- A board for a test robot's open electronics. The team rearranges them often, and lifts the loaded board off to reach the batteries.
- Datum: middle of the rear support bar; x forward, y left, mm. Two 30 mm wide bars lie across at x 0 and 262.
- M4 screws from below: display (0 and 47, ±63); motor driver (190 and 262, −35 and 45); junction block (262, −143 and −115); converter (131 and 207, 184); computer (81, −40), (125, 28); antenna (30, 180); cable tie (262, 155).
- M3: receiver, 27 × 41 pattern about (106, −104); compass, 18 × 27 about (154, −103).
- A 25 mm cable bundle hole at (152, 66).
- Room: stop button behind x −30, lidar ahead of x 308.
- Load: 2 kg of units, and a hand leaning with 100 N.
- Dry use only, small budget, one a year.

The board has to be cheap, light, insulating and easy to drill again. MDF, 6 mm thick, is all of these, and open circuit boards cannot short on it as they could on sheet metal. It swells when wet, which dry use allows.

A hand pressing with 100 N midway between the bars makes 100 × 262 / 4 = 6,550 N mm. If 200 mm of width shares it, the stress is 5.5 MPa, well below what MDF bears.

The outline is 318 × 444 mm. It runs from x −26 to 292, which leaves 4 mm to the stop button, and is wide enough for the converter beside the driver.

All screw holes are plain clearance holes, 4.5 mm for M4 and 3.4 mm for M3, because threads would not hold in fibreboard; the screws pass up into the units. Six spare holes are included; two of them, at x −3.5, lie over the rear bar and take a screw from below only once the bar is drilled there too. The laser cuts outline and larger holes in one run, and the smallest are drilled.

The part in CadQuery (millimetres):

```python
"""Deck. Here x counts from the robot's drive axle: the middle of the rear bar, the brief's datum, lies at x = -487. z = 0 is the board's underside."""

import cadquery as cq

SIDES = (-1, 1)  # right, left
CLEAR = {3: 3.4, 4: 4.5}  # ISO 273 clearance holes
BEAM_X = -487
DECK_X = (-513, -195)
DECK_HALF = 222
DECK_T = 6
BEARER_X = -225
DISPLAY_HOLES = (126, 66)
STAND_SCREWS = (BEAM_X, -440)
COMPUTER_AT = (-384, -6)
COMPUTER_SCREWS = [(-22, -34), (22, 34)]
DRIVER_AT = (-261, 5)
DRIVER_SCREWS = [(x, y) for x in (-36, 36) for y in (-40, 40)]
RECEIVER_AT, RECEIVER = (-381, -104), (34, 48)
COMPASS_AT, COMPASS = (-333, -103), (25, 34)
BLOCK_AT, BLOCK_SCREWS = (BEARER_X, -129), [(0, -14), (0, 14)]
CONVERTER_AT = (-318, 184)
CONVERTER_SCREWS = [(-38, 0), (38, 0)]
ANTENNA_AT, TIE_AT = (-457, 180), (BEARER_X, 155)


def corners_of(width, height):
    return [(x * width / 2, y * height / 2) for x in SIDES for y in SIDES]


def about(centre, spots):
    return [(centre[0] + x, centre[1] + y) for x, y in spots]


STAND_Y = [side * DISPLAY_HOLES[0] / 2 for side in SIDES]
RECEIVER_POSTS, COMPASS_POSTS = (corners_of(w - 7, d - 7) for w, d in (RECEIVER, COMPASS))
SENSOR_POSTS = about(RECEIVER_AT, RECEIVER_POSTS) + about(COMPASS_AT, COMPASS_POSTS)
M4_SPOTS = (
    [(x, y) for y in STAND_Y for x in STAND_SCREWS]
    + about(DRIVER_AT, DRIVER_SCREWS)
    + about(BLOCK_AT, BLOCK_SCREWS)
    + about(CONVERTER_AT, CONVERTER_SCREWS)
    + about(COMPUTER_AT, COMPUTER_SCREWS)
    + [ANTENNA_AT, TIE_AT]
)
SPARE_HOLES = about((-464, -108), corners_of(53, 13))
SMALL_SPARE_HOLES = [(-343, -39), (-349, -51)]
DECK_CABLE_HOLE = (-335, 66, 25)


result = (
    cq.Workplane("XY", origin=(DECK_X[0], -DECK_HALF, 0))
    .box(DECK_X[1] - DECK_X[0], 2 * DECK_HALF, DECK_T, centered=False)
    .faces(">Z")
    .workplane(origin=(0, 0, 0))
    .pushPoints(M4_SPOTS + SPARE_HOLES)
    .hole(CLEAR[4])
    .pushPoints(SENSOR_POSTS + SMALL_SPARE_HOLES)
    .hole(CLEAR[3])
    .pushPoints([DECK_CABLE_HOLE[:2]])
    .hole(DECK_CABLE_HOLE[2])
)
```
